The middle of an underwater vehicle's pressure hull, 294 mm long, has to let people see the electronics inside. It works at 5 bar outside and is proved at 7.5, in fresh and salt water; we make 300 a year.

Each end takes a flange whose spigot is 24 mm long, 93.4 mm across for the first 6.7 mm and 91.8 beyond. Its two O-rings of 3 mm cord lie 13 and 19 mm in, on groove roots of 87 mm, and want 2.5 mm of room. Four M3 screws at 45° to the vertical, 4.5 mm from the end, lock it. The flange has to come out again by hand tools, and the rings mustn't be cut on the way. An 87.6 mm disc slides through the middle.

Two clamps, 10 mm wide and centred 123.5 mm from mid-length, hold the hull at 103.2 mm diameter through 2 mm rubber that should be squeezed by a fifth. They must stop it sliding, and a 4.5 mm notch at the bottom of each sets its roll.

Clear, tough and fit for salt water points to polycarbonate. I mould it, so that clamp bands, stops and keys come in one piece, and bore only the ends.

The 4.5 mm wall settles the depth. With the flanges holding its ends round, the tube buckles at about 12 bar, above the 7.5 bar proof. The inside is drafted 0.5° from each end and is still 88.9 mm across at the middle, so the disc passes.

Each end is bored to 92 mm for the rings. Ahead of that lies a relief of 93.6 mm, 7 mm long, with a 15° lead-in. The lock screws' holes open into the relief, so the rings pass them without touching an edge. Two notches in each end face, 10 mm wide and 2 deep, take a lever.

Outside, bands of 100 mm squeeze the rubber to 1.6 mm. A bead of 106 mm just inboard of each clamp stops the hull sliding, and a 4.2 mm key under each band drops into the notch.

The model, in CadQuery:

```python
"""Tube. Its axis is z, with mid-length at z = 0; the bottom of the hull is at -y."""

import math
import cadquery as cq

KEY_W = 4.2
TUBE_HALF, TUBE_R, TUBE_BORE, TUBE_SEAT, TUBE_WALL, TUBE_BAND, BEAD_R, TUBE_DRAFT = 147, 50, 46, 25, 4.5, 118, 53, 0.5
TUBE_MOUTH = TUBE_BORE - 0.25
TUBE_WAIST = TUBE_MOUTH - TUBE_HALF * math.tan(math.radians(TUBE_DRAFT))
RELIEF_R, RELIEF_L, LEAD_IN, PRY_NOTCH, KEY_L = 46.8, 7, 3, (10, 2), 13
LOCK_Z = -4.5
LOCK_SCREWS = 4
SIDES = (-1, 1)


def about_axis(points):
    """The half section between a contour and the z axis."""
    return cq.Workplane("XZ").polyline([(0, points[0][1])] + points + [(0, points[-1][1])]).close()


def radial(radius, z, count, start=0):
    """Places round the z axis that face outward."""
    angles = [math.radians(start + 360 * k / count) for k in range(count)]
    return [
        cq.Plane(
            origin=(radius * math.cos(a), radius * math.sin(a), z),
            xDir=(0, 0, 1),
            normal=(math.cos(a), math.sin(a), 0),
        )
        for a in angles
    ]


def tube_outside():
    """From one end to the other: a clamp band, the bead that stops against the clamp, and the drafted waist."""
    neck = TUBE_WAIST + TUBE_WALL + (TUBE_BAND - 8) * math.tan(math.radians(TUBE_DRAFT))
    half = [(TUBE_R, TUBE_HALF), (TUBE_R, TUBE_BAND), (BEAD_R, TUBE_BAND - 0.2), (BEAD_R, TUBE_BAND - 2.2), (neck, TUBE_BAND - 3)]
    return half + [(TUBE_WAIST + TUBE_WALL, 0)] + [(r, -z) for r, z in reversed(half)]


SEAL_SEAT = [(RELIEF_R + 0.4, 0), (RELIEF_R, -0.4), (RELIEF_R, -RELIEF_L), (TUBE_BORE, -RELIEF_L - LEAD_IN), (TUBE_BORE, -TUBE_SEAT)]

# Works at 5 bar outside, is proved at 7.5 and would buckle at about 12
tube = about_axis(tube_outside()).revolve(360, (0, 0, 0), (0, 1, 0))
for end in SIDES:
    # A key under each clamp band sets the hull's roll in the clamp's notch
    key = cq.Workplane("XY", origin=(0, 0.1 - BEAD_R, end * (TUBE_BAND + KEY_L / 2 - 0.2))).box(
        KEY_W, BEAD_R - TUBE_BORE - 0.1, KEY_L, centered=(True, False, True)
    )
    # A notch on each side, to prise the flange out
    notch = cq.Workplane("XY", origin=(0, 0, end * TUBE_HALF)).box(2 * BEAD_R, PRY_NOTCH[0], 2 * PRY_NOTCH[1])
    tube = tube.union(key).cut(notch)

tube = tube.cut(
    about_axis([(TUBE_MOUTH, TUBE_HALF), (TUBE_WAIST, 0), (TUBE_MOUTH, -TUBE_HALF)]).revolve(360, (0, 0, 0), (0, 1, 0))
)
for end in SIDES:
    seat = about_axis([(r, end * (TUBE_HALF + z)) for r, z in SEAL_SEAT]).revolve(360, (0, 0, 0), (0, 1, 0))
    tube = tube.cut(seat)
    for place in radial(TUBE_R, end * (TUBE_HALF + LOCK_Z), LOCK_SCREWS, 45):
        tube = tube.cut(cq.Workplane(place).circle(3.4 / 2).extrude(-6))

result = tube
```
